The last spur gear in a robot's wrist drives a bevel-type pinion shaft. Distances run along that shaft from the face of its bearing's inner ring.

- Mating gear: 71 teeth, module 0.7, 20° pressure angle, 44.45 mm away, with its teeth from 2 to 9 mm.
- Shaft: 10 mm, with a key 3 mm wide that stands 1.1 mm proud.
- The part is clamped between a shim, nominally 1 mm thick and 16 mm across, on the bearing and a shoulder 12.8 mm across at 11.5 mm.
- It goes in already mounted on the shaft, through a 42 mm bore that ends at 9.7 mm. A 24 mm bore follows.
- Peak torque 5.5 N m, both ways; up to 630 rpm in grease.

Each wrist takes one, so 1,000 a year.

A centre distance of 44.45 mm at module 0.7 means 127 teeth in the pair, so this wheel has 56. Its tips are 40.6 mm across and pass the 42 mm bore.

The toothed body is 7 mm wide, level with the mating gear. A 17 mm hub runs on by 1 mm to the shim and by 2.5 mm to the shaft's shoulder. That fills the clamped length, holds the teeth 2 mm off the bearing, and fits the 24 mm bore.

At the 19.6 mm pitch radius, 5.5 N m is 280 N. Root stress is about 280 / (7 × 0.7 × 0.43) = 133 MPa, reversing, which suits 16MnCr5 with a carburised case. The hub keeps 2.1 mm of metal over the keyway.

The blank is turned, hobbed and broached, then carburised. The bore is ground last, because hardening distorts it.

CAD program (CadQuery, mm):

```python
"""Twist wheel. z = 0 is the toothed face away from the bearing; z runs toward the bearing, whose inner ring begins at z = 9."""

import math
import cadquery as cq


def sin(angle):
    return math.sin(math.radians(angle))


def cos(angle):
    return math.cos(math.radians(angle))


def polar(radius, angle, about=(0, 0)):
    return about[0] + radius * cos(angle), about[1] + radius * sin(angle)


class Gear:
    def __init__(self, module, teeth, width):
        self.module = module
        self.teeth = teeth
        self.width = width

    @property
    def pitch_r(self):
        return self.module * self.teeth / 2

    @property
    def tip_d(self):
        return self.module * (self.teeth + 2)


class Ring:
    """A bearing or a shaft seal."""

    def __init__(self, bore, outside, width):
        self.bore = bore
        self.outside = outside
        self.width = width


SHIM = 1
BACKLASH = 0.04  # per module
TWIST_GEAR = Gear(0.7, 56, 7)
PINION_BEARING = Ring(10, 30, 9)
CHEEK_Y = (-56, -30)
GEAR_Y = -45
CARTRIDGE_FLANGE = (9, 15)


def tooth_outline(gear, level):
    """Involute teeth of 20 degrees, with one on the x axis."""
    base, root, tip = gear.pitch_r * cos(20), gear.pitch_r - 1.25 * gear.module, gear.tip_d / 2

    def involute(radius):
        angle = math.acos(base / radius)
        return math.degrees(math.tan(angle) - angle)

    half = 90 / gear.teeth - math.degrees(BACKLASH * gear.module / 2 / gear.pitch_r) + involute(gear.pitch_r)
    # the root circle lies outside the base circle, so the flanks start at the root
    flank = [(radius, half - involute(radius)) for radius in (root, (root + tip) / 2, tip)]
    step = 360 / gear.teeth
    (_, foot), (middle, waist), (_, crest) = flank

    teeth = cq.Workplane("XY", origin=(0, 0, level)).moveTo(*polar(root, -foot))
    for k in range(gear.teeth):
        turn = k * step
        teeth = (
            teeth.threePointArc(polar(middle, turn - waist), polar(tip, turn - crest))
            .threePointArc(polar(tip, turn), polar(tip, turn + crest))
            .threePointArc(polar(middle, turn + waist), polar(root, turn + foot))
            .threePointArc(polar(root, turn + step / 2), polar(root, turn + step - foot))
        )
    return teeth.close()


KEY_RISE = {3: 1.4, 5: 2.3, 6: 2.8}  # keyway depth in the hub, DIN 6885

TWIST_WHEEL_Z = GEAR_Y + TWIST_GEAR.width - CHEEK_Y[0] - CARTRIDGE_FLANGE[0]
TWIST_WHEEL_L = TWIST_WHEEL_Z - SHIM
TWIST_KEY = 3

start = -2.5
edge = 0.3  # chamfer
hub_r = 17 / 2
tip_r = TWIST_GEAR.tip_d / 2
bore_r = PINION_BEARING.bore / 2
length = TWIST_WHEEL_L - start

# The turned blank, with its edges chamfered
blank = (
    cq.Workplane("XZ")
    .polyline(
        [
            (hub_r - edge, start),
            (hub_r, start + edge),
            (hub_r, 0),
            (tip_r - edge, 0),
            (tip_r, edge),
            (tip_r, TWIST_GEAR.width - edge),
            (tip_r - edge, TWIST_GEAR.width),
            (hub_r, TWIST_GEAR.width),
            (hub_r, TWIST_WHEEL_L - edge),
            (hub_r - edge, TWIST_WHEEL_L),
            (bore_r + edge, TWIST_WHEEL_L),
            (bore_r, TWIST_WHEEL_L - edge),
            (bore_r, start + edge),
            (bore_r + edge, start),
        ]
    )
    .close()
    .revolve(360, (0, 0), (0, 1))
)

teeth = tooth_outline(TWIST_GEAR, start).extrude(length)

keyway = cq.Workplane("XY", origin=(0, 0, start)).box(
    bore_r + KEY_RISE[TWIST_KEY], TWIST_KEY, length, centered=(False, True, False)
)

result = blank.intersect(teeth).cut(keyway)
```
